We need the large wheel of a drone's rotor drive, 120,000 a year, four in each craft.

Datum: rotor axis and the lower face of the bush flange above the wheel, which is 5 mm in diameter. The rotor shaft comes down through that bush and ends at z -3.1, with a knurl of 2.08 mm from there up to z -0.5. The motor's nylon pinion stands 9.75 mm from the axis: nine teeth, module 0.3, 20°, profile shift +0.4, from z -2.7 to 0.3.

The rotor must turn at 6,700 rpm when the motor turns at 41,700. It then takes 9.4 mN m. The rotor's lift, up to 0.78 N, pulls the shaft upward, and your part has to pass that to the bush flange while it turns. There is no grease. Every tenth of a gram counts.

41,700 / 6,700 is 6.2, so the wheel has 56 teeth against nine. A profile shift of -0.4 balances the pinion's and keeps the 9.75 mm between the axes. The teeth carry 9.4 mN m / 8.4 mm = 1.1 N, which allows a face only 1.8 mm wide.

Acetal suits both jobs: it runs dry against nylon, and it slides well on the bush. The hub, 4.6 mm across, rises to 0.1 mm below the flange and bears there when the rotor lifts.

The hub is 3 mm long, more than the teeth, for grip on the knurl. Its 2.0 mm bore gives a press of 0.08 mm. To save weight, the web is thinned to 1 mm by a recess in the upper face and pierced with six 3 mm holes.

The model, in CadQuery:

```python
"""Main gear. Origin on the rotor axis at the wheel's upper face, 0.1 mm below the bush flange from which the brief measures."""

import math
import cadquery as cq

MODULE = 0.3
GEAR_TEETH = 56
SHIFT = 0.4
BACKLASH = 0.08
SHAFT_D = 2
GEAR_FACE = 1.8
GEAR_HUB = (4.6, 3)


def polar(radius, angle):
    return radius * math.cos(math.radians(angle)), radius * math.sin(math.radians(angle))


def gear_profile(module, teeth, shift, backlash, addendum=1):
    """Involute teeth of 20 degrees, one of the gaps on +x; backlash is this wheel's share."""
    pressure, pitch = math.radians(20), module * teeth / 2
    base, tip, root = pitch * math.cos(pressure), pitch + module * (addendum + shift), pitch - module * (1.25 - shift)
    involute = lambda a: math.tan(a) - a
    thick = module * (math.pi / 2 + 2 * shift * math.tan(pressure)) - backlash
    half = lambda r: math.degrees(thick / (2 * pitch) + involute(pressure) - involute(math.acos(base / r)))
    # The root lies outside the base circle, so the flanks are involute all the way down
    radii = (root, (root + tip) / 2, tip)
    profile = cq.Workplane("XY")
    for k in range(teeth):
        at = 360 * (k + 0.5) / teeth
        rise, fall = [polar(r, at - half(r)) for r in radii], [polar(r, at + half(r)) for r in radii[::-1]]
        profile = profile.moveTo(*rise[0]) if k == 0 else profile.lineTo(*rise[0])
        profile = profile.threePointArc(rise[1], rise[2]).lineTo(*fall[0]).threePointArc(fall[1], fall[2])
    return profile.close()


def make_main_gear():
    return (
        gear_profile(MODULE, GEAR_TEETH, -SHIFT, BACKLASH * 3 / 4)
        .extrude(-GEAR_FACE)
        # recess inside the rim
        .moveTo(0, 0)
        .circle(13 / 2)
        .cutBlind(-0.8)
        # lightening holes
        .polarArray(4.4, 0, 360, 6)
        .hole(3)
        # hub and shaft bore
        .moveTo(0, 0)
        .circle(GEAR_HUB[0] / 2)
        .extrude(-GEAR_HUB[1])
        .moveTo(0, 0)
        .hole(SHAFT_D)
    )


result = make_main_gear()
```
